Please design the seal that keeps rain out from under a drone's top cover. It lies on a flat plate whose edge runs through these corners, in mm from the centre: (±68.5, -175), (±96.7, -136), (±145.9, -86.9), (±139, 0), (±145.9, 86.9), (±96.3, 136.4), (±71.9, 223).

The cover presses on it with a continuous rib 1.4 mm wide. The rib's centre runs 4 mm inside the plate's edge, and with the cover screwed down its tip stands 2.7 mm above the plate. Screw heads on the plate begin 8.8 mm inside the edge. The cover comes off for service, and the seal should stay on the plate. It works from -20 to +50 °C. Quantity: 100 a year.

The rib leaves 2.7 mm, so the seal is cut from 4 mm closed-cell EPDM foam and squeezed by 1.3 mm, about a third. Open-cell foam would let rain soak through at that squeeze; EPDM also stays soft at -20 °C and stands +50 °C. Soft foam takes up small waves in cover and plate without a heavy clamping load.

The band is 6 mm wide and starts 1 mm inside the plate's edge. That puts the 1.4 mm rib on its middle, with 2.3 mm of foam on either side for misplacement, and leaves 1.8 mm to the nearest screw heads.

It is one closed ring, with no joint for water to find. Laser cutting follows the fourteen corners straight from the drawing and needs no die. Its flat underside can be bonded to the plate, so it stays there when the cover is lifted.

The model, in CadQuery:

```python
"""Canopy gasket."""

import cadquery as cq

TAIL_EXTRA, TAIL_FLARE, TAIL_BLEND = 48, 1.06, (138, 170)  # for the battery the tail is longer and wider than the nose; where that sets in
GASKET_W = 6
GASKET_T = 4
COVER_T = 2
CANOPY_RIM = [(70, 178), (99, 138), (149, 88), (142, 0)]  # the tail is the nose drawn out


def whole(quarter):
    """The anticlockwise outline of a quarter that runs from the nose to the side."""
    half = [(x, -y) for x, y in quarter if y] + quarter[::-1]
    return half + [(-x, y) for x, y in half[::-1]]


def tailed(points):
    """The points with those of the tail drawn out over the battery."""
    shares = [min(max((p[1] - TAIL_BLEND[0]) / (TAIL_BLEND[1] - TAIL_BLEND[0]), 0), 1) for p in points]
    return [(x * TAIL_FLARE ** share, y + TAIL_EXTRA * share) for (x, y), share in zip(points, shares)]


def inset(points, distance):
    """An anticlockwise outline with each side moved inward."""
    moved = []
    for before, corner, after in zip(points[-1:] + points[:-1], points, points[1:] + points[:1]):
        a, b = (cq.Vector(0, 0, 1).cross((cq.Vector(q) - cq.Vector(p)).normalized()) for p, q in ((before, corner), (corner, after)))
        place = cq.Vector(corner) + (a + b) * (distance / (1 + a.dot(b)))
        moved.append((place.x, place.y))
    return moved


CANOPY_OUTLINE = tailed(whole(CANOPY_RIM))
UPPER_OUTLINE = inset(CANOPY_OUTLINE, COVER_T + 1)

gasket = (
    cq.Workplane("XY")
    .polyline(inset(UPPER_OUTLINE, 1)).close()
    .polyline(inset(UPPER_OUTLINE, 1 + GASKET_W)).close()
    .extrude(GASKET_T)
)

result = gasket
```
